- Joins a warning flag to its stick.
- Stick: 20 mm round, painted wood. Two screws with 9 mm washers go into it, 535 mm apart, on the side opposite the line where the flag's upper face leaves the stick.
- Flag: cloth 0.5 mm thick, with an edge 565 mm long to be held.
- The flag is waved up to 40 times a minute and often soaked. It must neither slide along the stick nor turn round it.
- A crew changes flag and sleeve together at the roadside, with a screwdriver.
- Sun and rain; 150 a year and as many spares again.

A pocket of the flag's own cloth spreads the pull over the whole 565 mm, where ties or eyelets would tear at single points. It is one strip, about 114 mm wide, cut by laser, folded lengthwise and sewn.

The strip goes 225 degrees round the stick, then runs 22 mm straight until its two edges meet flat, 25 mm from the stick's axis. There they overlap the flag by 12 mm, one on each face, so the stitches go through three layers and the flag's raw edge is covered. A seam right at the stick would have to be forced together.

Two 3.2 mm holes, 15 mm from the ends, take the screws. They lie in the wrapped part, where the washers press a single layer onto the wood.

The model, in OpenSCAD:

```openscad
// Flag sleeve. A strip folded round the stick. x along the stick, y toward the fly; the stick lies under y = 0.

$fn = 96;

STICK_D = 20;
FLAG_L = 565;
FLAG_T = 0.5;
FLAG_SCREW_INSET = 15;
FLAG_WASHER = [3.2, 9, 0.8];
// the flag's sleeve closes at this angle, and its two edges are sewn over the cloth's
POCKET_CLOSE = 45;
POCKET_R = 3;
POCKET_LAP = 12;

FLAG_SCREWS = [for (x = [FLAG_SCREW_INSET, FLAG_L - FLAG_SCREW_INSET]) [x, 0, -STICK_D]];  // on the frame of the flag's sleeve
POCKET_SIN = sin(POCKET_CLOSE);
POCKET_COS = cos(POCKET_CLOSE);
POCKET_RUN = (STICK_D / 2 * (1 + POCKET_COS) - FLAG_T - (POCKET_R + FLAG_T) * (1 - POCKET_COS)) / POCKET_SIN;  // from the stick to the seam
SEAM_Y = (STICK_D / 2 + POCKET_R + FLAG_T) * POCKET_SIN + POCKET_RUN * POCKET_COS;
SEAM_Z = -STICK_D / 2 - (STICK_D / 2 + POCKET_R + FLAG_T) * POCKET_COS + POCKET_RUN * POCKET_SIN;  // the centre of the turn into the lap

function arc(centre, r, from, to) =
    let (steps = ceil($fn * abs(to - from) / 360))
    [for (i = [0:steps]) let (a = from + (to - from) * i / steps) centre + r * [cos(a), sin(a)]];

// One face of the strip, from the top edge round the stick to the lap's edge
function face(out) =
    let (turn_r = POCKET_R + FLAG_T - out)
    concat(
        [[SEAM_Y + POCKET_LAP, out]],
        arc([0, -STICK_D / 2], STICK_D / 2 + out, 90, 270 + POCKET_CLOSE),
        arc([SEAM_Y, SEAM_Z], turn_r, 90 + POCKET_CLOSE, 90),
        [[SEAM_Y + POCKET_LAP, SEAM_Z + turn_r]]
    );

module profile() {
    inner = face(0);
    outer = face(FLAG_T);
    polygon(concat(inner, [for (i = [len(outer) - 1:-1:0]) outer[i]]));
}

difference() {
    rotate([90, 0, 90])
        linear_extrude(FLAG_L)
            profile();
    for (p = FLAG_SCREWS)
        translate(p)
            cylinder(d = FLAG_WASHER[0], h = 4, center = true);
}
```
